Driven by air from both sides at up to 0.7 MPa, the piston of a 10 mm bore cylinder carries a seal ring (7 mm inside, 1.75 high, 1.4 wide), a split guide ring (8.25 mm inside, 9.85 outside, 1.4 wide) and, at its rear, a bumper 6.9 mm across and 2 mm thick with a 7.6 x 0.6 mm bead. From its front face, which rests on a 4.9 mm hub, the cylinder's end wall is 8.8 mm away at rest and a 1.5 mm air hole in the bore wall is centred at 7 mm and must stay open. A 2.46 mm rod end passes through and is riveted behind; 5,000 a year.

The piece has several close grooves and takes a riveted rod, so I turn it from free-cutting brass C360, with lands, grooves and hole in one chucking.

The length is 8 mm, so the bumper stands 0.8 mm proud and meets the end wall. The front is 9.6 mm across. With the guide ring's 0.075 mm play in the bore, the brass stays clear of the wall.

The seal groove has a 7 mm root and is 1.7 mm wide. The space is (10 − 7) / 2 = 1.5 mm, which squeezes the 1.75 mm seal by 14 %. The guide ring's groove follows, with an 8.25 mm root and 1.6 mm width.

From there the tail is only 9 mm across, so air from the hole at 7 mm flows round it. The rear seat, 1.2 mm deep, has a 7 mm lip that the bead snaps behind.

The model, in OpenSCAD:

```openscad
// Piston.

$fn = 96;

BORE = 10;
LEAD = 0.3;  // lead-in chamfers
SEAT_MOUTH = 7;
SEAT_DEPTH = 1.2;
SEAT_GROOVE_D = 7.7;
SEAT_GROOVE = 0.7;
TAIL_D = 9;  // the rear end is slim, so that the air hole stays open
PISTON_D = 9.6;
PISTON_L = 8;
LAND = 0.8;
SEAL_ROOT = 7;
SEAL_GROOVE = 1.7;
WEAR_ROOT = 8.25;
WEAR_GROOVE = 1.6;
SEAL_AT = LAND;
WEAR_AT = SEAL_AT + SEAL_GROOVE + LAND;
SPIGOT_D = 2.5;  // hole for the 2.46 mm rod end, with 0.04 mm for sealant
eps = 0.01;

// The room for a bumper below y = 0, as a half profile: a lead-in, a lip, and a groove for its bead.
module bumper_seat() {
    mouth = SEAT_MOUTH / 2;
    groove = SEAT_GROOVE_D / 2;
    lip = SEAT_DEPTH - SEAT_GROOVE;
    polygon([
        [0, eps], [0, -SEAT_DEPTH], [groove, -SEAT_DEPTH], [groove, -lip],
        [mouth, -lip], [mouth, -LEAD], [mouth + LEAD, 0], [mouth + LEAD, eps]
    ]);
}

// The outside as a half profile, with its end chamfers.
module body() {
    polygon([
        [0, 0], [PISTON_D / 2 - LEAD, 0], [PISTON_D / 2, LEAD], [PISTON_D / 2, WEAR_AT],
        [TAIL_D / 2, WEAR_AT], [TAIL_D / 2, PISTON_L - LEAD], [TAIL_D / 2 - LEAD, PISTON_L], [0, PISTON_L]
    ]);
}

// The spigot hole as a half profile, with a chamfer at the front.
module spigot_hole() {
    r = SPIGOT_D / 2;
    polygon([
        [-eps, -eps], [r + LEAD, -eps], [r + LEAD, 0], [r, LEAD],
        [r, PISTON_L + eps], [-eps, PISTON_L + eps]
    ]);
}

module piston() {
    rotate_extrude()
        difference() {
            body();
            for (g = [[SEAL_ROOT, SEAL_AT, SEAL_GROOVE], [WEAR_ROOT, WEAR_AT, WEAR_GROOVE]])
                translate([g[0] / 2, g[1]])
                    square([BORE, g[2]]);
            spigot_hole();
            translate([0, PISTON_L])
                bumper_seat();
        }
}

piston();
```
